Your part joins a hydraulic cylinder's rod to the machine it moves. All distances run forward from the rod's shoulder, on the rod's axis.

The rod ends in a 3/4-16 stud, 28.6 mm long. The machine's eye is 25.4 mm wide, turns on a 12.7 mm pin at 66.7 mm, and reaches 30 mm back from it. The push is 23.6 kN, the pull 13.1 kN.

A steel block that trips position switches is welded to one side, on a flat parallel to the pin and 14.3 mm from the axis. Its round-ended tenon is 15.8 by 6.2 mm and 1.5 mm high, long way along the pin, centred at 27.5 mm.

Until it is pinned the part can turn with the rod; four studs end 3.2 mm behind the shoulder. It works in a dirty shop. 200 a year.

A fork fits round the eye. It is milled from S355 flat bar, because this steel welds well and the switch block is welded on. Tapping and reaming wait until after the weld, so its heat can't pull them out of line.

The bar is 28.6 by 44.5 mm and 79.4 mm long. A 26.2 mm slot leaves 0.8 mm of play on the eye, and its floor lies 33.3 mm behind the pin, clear of the eye's 30 mm. The solid end behind it holds the whole stud.

Each lug is 9.1 mm thick. Beside the 12.73 mm pin hole the two keep 289 mm², so the pull gives 45 MPa.

The tenon's pocket is 16 by 6.4 mm and 1.9 mm deep, with 2.9 mm of metal left to the thread. The rear face is flat and seats on the rod's shoulder, so nothing reaches back to the studs.

The part in CadQuery (millimetres):

```python
"""Clevis."""

import cadquery as cq

INCH = 25.4
EDGE = 0.4  # broken edges
LEAD = 0.5  # lead-in at the mouth of the threaded hole
STUD_D = 3 / 4 * INCH
PIN_HOLE = 12.73
PIN_TO_END = 0.5 * INCH
CLEVIS_W, CLEVIS_H, CLEVIS_L = 9 / 8 * INCH, 1.75 * INCH, 25 / 8 * INCH
CLEVIS_GAP, CLEVIS_SLOT_L = 26.2, 46
CLEVIS_BODY = CLEVIS_L - CLEVIS_SLOT_L
CLEVIS_PIN = CLEVIS_L - PIN_TO_END
TARGET_AT = 29.5  # middle of the switch block, from the rod's shoulder
TENON_W, TENON_L, TENON_H = 6.4, 16, 1.5  # width and length of the pocket, height of the tenon that locates the switch block for welding
TENON_SHIFT = -2
ON_BASE = (True, True, False)


def through_hole(d, length, lead=LEAD):
    """Half section of a hole with a lead-in at both mouths."""
    r = d / 2
    return [(0, 0), (r + lead, 0), (r, lead), (r, length - lead), (r + lead, length), (0, length)]


clevis = cq.Workplane("XY").box(CLEVIS_W, CLEVIS_H, CLEVIS_L, centered=ON_BASE).edges("#Z").chamfer(EDGE)

slot = (
    cq.Workplane("XY", origin=(0, 0, CLEVIS_BODY))
    .box(2 * CLEVIS_W, CLEVIS_GAP, CLEVIS_SLOT_L, centered=ON_BASE)
)

r = STUD_D / 2
stud_hole = (
    cq.Workplane("XZ")
    .polyline([(0, 0), (r + LEAD, 0), (r, LEAD), (r, CLEVIS_BODY), (0, CLEVIS_BODY)])
    .close()
    .revolve(360, (0, 0), (0, 1))
)

pin_hole = (
    cq.Workplane("ZY", origin=(0, -CLEVIS_H / 2, CLEVIS_PIN))
    .polyline(through_hole(PIN_HOLE, CLEVIS_H, EDGE))
    .close()
    .revolve(360, (0, 0), (0, 1))
)

pocket = (
    cq.Workplane("YZ", origin=(CLEVIS_W / 2, 0, TARGET_AT + TENON_SHIFT))
    .slot2D(TENON_L, TENON_W)
    .extrude(-TENON_H - EDGE)
)

result = clevis.cut(slot).cut(stud_hole).cut(pin_hole).cut(pocket)
```
